- Lower battery housing of a walking robot, which also steadies four hip servos.
- Datum: x forward from the body's centre, z = 0 on the servos' upper flanges.
- Servo axes: (-121, ±65), facing out at 45 degrees; (0, ±105), facing sideways. M2 holes 36 inboard, 8 either side; a lead passes between. The servos' covers stand 3 high as far as 33 inboard.
- Guards, 33 wide at 39.2 inboard and widening to 52 at 13 inboard, fill the space outward from there, except the middle 22 mm below z = 17.
- M3 threads at z = 0: (-39, ±38), (44, ±34).
- Front shell from x = 35.3; its hooks bolt down at (28.5, ±42.5), z = 21.6, 70 N each.
- Lid seats at z = 26. Its links hook 14 lower at (-110, 0) and (28, ±58), pulling up 30 N each; light snaps at (-56, ±51).
- Battery: up to 110 x 35 x 48 mm, 325 g, from x = -94. Wiring underneath stays reachable.
- A strap 20 wide holds the battery at x = -56; a separate bar carries its front end, on 2.2 tapping screws at (25, ±33), z = 6.
- Also screwed on: bus adapter, 2.2 tapping screws at (-44, 29) and (0, 41), z = 6; XT60 battery inlet, M3 at (-26.5, -35) and (-1.5, -35), z = 24.
- Stop and start buttons (M16, M7) face up on the left, within x -80 to -34, y up to 85.
- Yearly need: five.

One print has to be tray, wall and hip brace, so the band is PETG printed on its tray, with support under the barbs and inside the button pod. The walls are 2 mm and the tray 2.4 mm.

The walls follow the guards: 51 mm from the centre line, bulging to 65 beside the middle hips, which leaves 0.8 mm there. Lugs 4 mm thick and 21.4 wide pass between the guards' feet onto the servo tails. A notch 9 mm wide lets each lead out.

A hatch 58 mm wide opens the tray to the wiring, and a stop 11 mm thick backs the battery at x = -94. Columns at the front carry the shell's hooks, with inserts for their screws.

Each barb is 3 mm wide and 1.8 proud, square below and ramped above, so the lid's links ride on and then hold. Tapered ribs rise 15 mm above the seam and guide the lid with 0.3 mm play. The pod has a 3 mm top for the two buttons and is open below for soldering.

The model, in CadQuery:

```python
"""Band. Lower part of the grey shell; its floor is the battery's tray, and a pod on its left flank carries the stop and start buttons."""

import cadquery as cq

M2_CLEAR = 2.3
M3_CLEAR = 3.4
INSERT_D = 4
INSERT_HOLE = 7
BOSS_D = 9
TAP_PILOT = 1.9
TAP_BOSS_D = 6
WALL, LEAD_IN, MOUTH = 2, 0.5, 0.3
TIE_SLOT = (3.4, 1.8)
TIE_PITCH = 5
SERVO_TAIL = 38.5
FLANGE_Z = 16
TAIL_HOLES = [(36, -8), (36, 8)]
HIP_Z = 63
HIP_X, HIP_Y, MID_Y = 121, 65, 105
LEGS = {"right rear": (-HIP_X, -HIP_Y, -135, (-195, -75), -137, 87, -5.5),
        "right middle": (0, -MID_Y, -90, (-135, -45), -131, 91, -6),
        "right front": (HIP_X, -HIP_Y, -45, (-105, -15), -79, 91, 14),
        "left rear": (-HIP_X, HIP_Y, 135, (75, 195), 76, 90, -6),
        "left middle": (0, MID_Y, 90, (45, 135), 102, 88, -5.8),
        "left front": (HIP_X, HIP_Y, 45, (15, 105), 96, 89, -6)}
BODY_END, BODY_HALF, BULGE_HALF, SPLIT_X, SPLIT_GAP = 110, 51, 65, 35, 0.3
REAR_PLAN = [(-BODY_END, 20), (-79, BODY_HALF), (-SPLIT_X, BODY_HALF), (-21, BULGE_HALF), (21, BULGE_HALF), (SPLIT_X, BODY_HALF)]
BAND_Z = HIP_Z + FLANGE_Z
SEAM_Z = 105
FLOOR_HALF = 46
BAND_POSTS, HULL_POSTS = [(-39, -38), (-39, 38)], [(44, -34), (44, 34)]
TRAY_T, LUG_T, LUG_W, LUG_END = 2.4, 4, 21.4, 33.3
NOTCH_W, NOTCH_H, NOTCH_END = 9, 16, 54  # way of each leg's lead
HATCH_X, HATCH_W = -39, 58  # plugs, fuses and the hub's screws are reached through the tray
DETENTS = [(-56, -BODY_HALF, -90), (-56, BODY_HALF, 90)]  # x, y, the way it faces
CATCHES = [(-BODY_END, 0, 180), (28, -58, -45), (28, 58, 45)]
LATCH_W = 8
LATCH_T = 1.2
STUD_Z = -7
STUD_D = 3.4
STUD_H = 0.8
CATCH_Z = -14
CATCH_W = 3
CATCH_H = 1.8
GUIDE_W, GUIDE_D, GUIDE_PITCH, GUIDE_RISE, GUIDE_TAPER, GUIDE_PLAY = 4, 5, 12, 15, 2.5, 0.3  # ribs that locate the lid
SPLICE_IN, SPLICE_T = 38, 4.3  # flanges between band and hull
SPLICE_X = 28.5
SPLICE_Z = 100.6
SPLICE_SCREWS = [(SPLICE_X, side * (SPLICE_IN + BOSS_D / 2)) for side in (-1, 1)]
POD_PLAN = [(-79, BODY_HALF - WALL), (-SPLIT_X, BODY_HALF - WALL), (-SPLIT_X, 75), (-44, 84), (-66, 84), (-79, 71)]  # on the left flank
POD_T, STOP_AT, START_AT, POD_TIE = 3, (-51, 69), (-70, 61), (-22, 51)  # its two buttons face up, where no leg reaches
HULL_BACK = SPLIT_X + SPLIT_GAP
BATTERY = (106, 35, 44)
STRAP_X = -56
STRAP_W = 20
STRAP_T = 1.5
BAY_BACK = -94
BAY_L = 114
BATTERY_STOP = (4, 30, 14)
REAR_STOP_T = 11
BAR_X = BAY_BACK + BAY_L
BAR_W = 10
BAR_PITCH = 66
BAR_SCREWS = [(BAR_X + BAR_W / 2, side * BAR_PITCH / 2) for side in (-1, 1)]
INLET, INLET_FLANGE, INLET_PITCH, INLET_AT = (16, 8.5, 12), (34, 12, 2), 25, (-14, -35)  # panel XT60, its mouth level with the seam
INLET_SCREWS = [(INLET_AT[0] + side * INLET_PITCH / 2, INLET_AT[1]) for side in (-1, 1)]
STOP_D = 16
START_D = 7
ADAPTER, ADAPTER_AT = (38, 18, 14.6), (-22, 35)
EAR_OUT = 3
EAR_BOSS_H = 3.6
ON_FLOOR = (True, True, False)
FROM_LEFT = (False, True, False)
BAND_HIPS = [(x, y, way) for leg, (x, y, way, *_) in LEGS.items() if "front" not in leg]


def both_sides(half):
    """A whole outline from its half on +y."""
    return [(x, -y) for x, y in half] + half[::-1]


def ears(unit, at=(0, 0)):
    """The two screw holes of a small unit, at opposite corners."""
    return [(at[0] + end * (unit[0] / 2 + EAR_OUT), at[1] + end * (unit[1] / 2 - EAR_OUT)) for end in (-1, 1)]


def placed(shape, places):
    """Copies of a shape that faces +x, one for each x, y and way."""
    copies = cq.Workplane()
    for x, y, way in places:
        copies.add(shape.rotate((0, 0, 0), (0, 0, 1), way).translate((x, y, 0)))
    return copies


def bore(body, spots, top, d, depth):
    """Holes down from a level, each with a small countersink at its mouth."""
    level = cq.Workplane("XY", origin=(0, 0, top))
    return body.copyWorkplane(level).pushPoints(spots).cskHole(d, d + 2 * MOUTH, 90, depth)


def add_bosses(body, spots, base, height, d=BOSS_D, bore_d=INSERT_D, depth=INSERT_HOLE):
    """Upright bosses, bored from their tops."""
    bosses = cq.Workplane("XY", origin=(0, 0, base)).pushPoints(spots).circle(d / 2).extrude(height)
    return bore(body.union(bosses), spots, base + height, bore_d, depth)


def add_hip_lugs(body, hips):
    """Two lugs over each hip servo's tail flange, and between them a notch for the leg's lead."""
    lug_back = SERVO_TAIL + WALL + 0.5
    lug = cq.Workplane().box(lug_back - LUG_END, LUG_W, LUG_T, centered=FROM_LEFT).translate((-lug_back, 0, 0))
    notch = cq.Workplane().box(2 * NOTCH_END, NOTCH_W, NOTCH_H, centered=ON_FLOOR)
    holes = cq.Workplane().pushPoints([(-x, y) for x, y in TAIL_HOLES]).circle(M2_CLEAR / 2).extrude(LUG_T)
    return body.union(placed(lug, hips)).cut(placed(notch, hips)).cut(placed(holes, hips))


height = SEAM_Z - BAND_Z
part = cq.Workplane().polyline(both_sides(REAR_PLAN)).close().extrude(height)
part = part.faces(">Z").edges().chamfer(LEAD_IN)
part = part.cut(
    cq.Workplane("XY", origin=(0, 0, TRAY_T))
    .polyline(both_sides(REAR_PLAN)).close()
    .offset2D(-WALL, "intersection")
    .extrude(height - TRAY_T)
)
# open toward the front hull
part = part.cut(cq.Workplane("XY", origin=(SPLIT_X, 0, TRAY_T)).box(3 * WALL, 2 * FLOOR_HALF, height, centered=ON_FLOOR))

# a flange inside each wall, where band and hull meet face to face
flange = (
    cq.Workplane()
    .box(SPLICE_T, BODY_HALF - SPLIT_GAP - SPLICE_IN, height - TRAY_T, centered=False)
    .translate((HULL_BACK - SPLICE_T, SPLICE_IN, TRAY_T))
)
part = part.union(flange).union(flange.mirror("XZ"))

# columns under the hull's lugs
seat, reach = SPLICE_Z - BAND_Z, HULL_BACK - SPLICE_X + BOSS_D / 2
columns = [(HULL_BACK - reach / 2, y) for _, y in SPLICE_SCREWS]
part = part.union(cq.Workplane().pushPoints(columns).box(reach, BOSS_D, seat, centered=ON_FLOOR))
part = part.cut(cq.Workplane("XY", origin=(0, 0, seat)).pushPoints(columns).box(reach, BOSS_D, height, centered=ON_FLOOR))
part = bore(part, SPLICE_SCREWS, seat, INSERT_D, INSERT_HOLE)

# pod, open below
part = part.union(cq.Workplane().polyline(POD_PLAN).close().extrude(height))
part = part.cut(cq.Workplane().polyline(POD_PLAN).close().offset2D(-WALL, "intersection").extrude(height - POD_T))
for at, neck in ((STOP_AT, STOP_D), (START_AT, START_D)):
    part = bore(part, [at], height, neck + 0.4, POD_T)
# the left latch link passes through the pod's top
link = cq.Workplane("XY", origin=(0, 0, height)).box(LATCH_T + WALL, LATCH_W + 4 * LEAD_IN, 2 * POD_T, centered=(False, True, True))
part = part.cut(placed(link, DETENTS[1:]))
# two slots for a tie round a lead
part = part.cut(cq.Workplane().center(*POD_TIE).rarray(1, TIE_PITCH, 1, 2).rect(*TIE_SLOT).extrude(TRAY_T))

part = add_hip_lugs(part, BAND_HIPS)

# ears on the hull's posts
for x, y in HULL_POSTS:
    part = part.union(cq.Workplane().center(SPLIT_X, y).slot2D(2 * (x - SPLIT_X) + BOSS_D, BOSS_D).extrude(TRAY_T))

# openings in the tray
hatch = cq.Workplane().box(3 * SPLIT_X, HATCH_W, TRAY_T, centered=FROM_LEFT).edges("|Z").fillet(3).translate((HATCH_X, 0, 0))
strap_slot = cq.Workplane().box(STRAP_W + 2, STRAP_T + 1.5, TRAY_T, centered=ON_FLOOR).edges("|Z").fillet(1)
part = part.cut(hatch)
for side in (-1, 1):
    part = part.cut(strap_slot.translate((STRAP_X, side * (BATTERY[1] + STRAP_T) / 2, 0)))
part = part.cut(cq.Workplane().pushPoints(BAND_POSTS + HULL_POSTS).circle(M3_CLEAR / 2).extrude(TRAY_T))
# way of the inlet's wires
wire_way = cq.Workplane().box(INLET[0], 20, TRAY_T, centered=ON_FLOOR).edges("|Z").fillet(2)
part = part.cut(wire_way.translate((INLET_AT[0], -HATCH_W / 2, 0)))

part = add_bosses(part, ears(ADAPTER, ADAPTER_AT) + BAR_SCREWS, TRAY_T, EAR_BOSS_H, TAP_BOSS_D, TAP_PILOT, EAR_BOSS_H + TRAY_T)
part = add_bosses(part, INLET_SCREWS, TRAY_T, height - TRAY_T - INLET_FLANGE[2], d=8)

# keeps the battery off the lid's rear slope
stop = cq.Workplane().box(REAR_STOP_T, *BATTERY_STOP[1:], centered=FROM_LEFT).edges(">X and >Z").chamfer(2 * LEAD_IN)
part = part.union(stop.translate((BAY_BACK - REAR_STOP_T, 0, TRAY_T)))

stud = cq.Workplane(obj=cq.Solid.makeCone(
    STUD_D / 2, STUD_D / 2 - STUD_H, STUD_H, cq.Vector(0, 0, height + STUD_Z), cq.Vector(1, 0, 0)))
part = part.union(placed(stud, DETENTS))

# barbs: a long ramp, square below
barb = (
    cq.Workplane("XZ", origin=(0, 0, height))
    .polyline([(0, CATCH_Z), (CATCH_H, CATCH_Z), (CATCH_H, CATCH_Z + 1.5), (0, STUD_Z)]).close()
    .extrude(CATCH_W / 2, both=True)
)
part = part.union(placed(barb, CATCHES))

inner, outer, top = -WALL - GUIDE_D, -WALL - GUIDE_PLAY, height + GUIDE_RISE
guide = (
    cq.Workplane("XZ")
    .polyline([(inner, 0), (-WALL / 2, 0), (-WALL / 2, height), (outer, height), (outer, top - 2 * GUIDE_TAPER),
               (outer - GUIDE_TAPER, top), (inner, top)]).close()
    .extrude(GUIDE_W / 2, both=True)
)
for side in (-1, 1):
    part = part.union(placed(guide.translate((0, side * GUIDE_PITCH / 2, 0)), DETENTS + CATCHES))

result = part
```
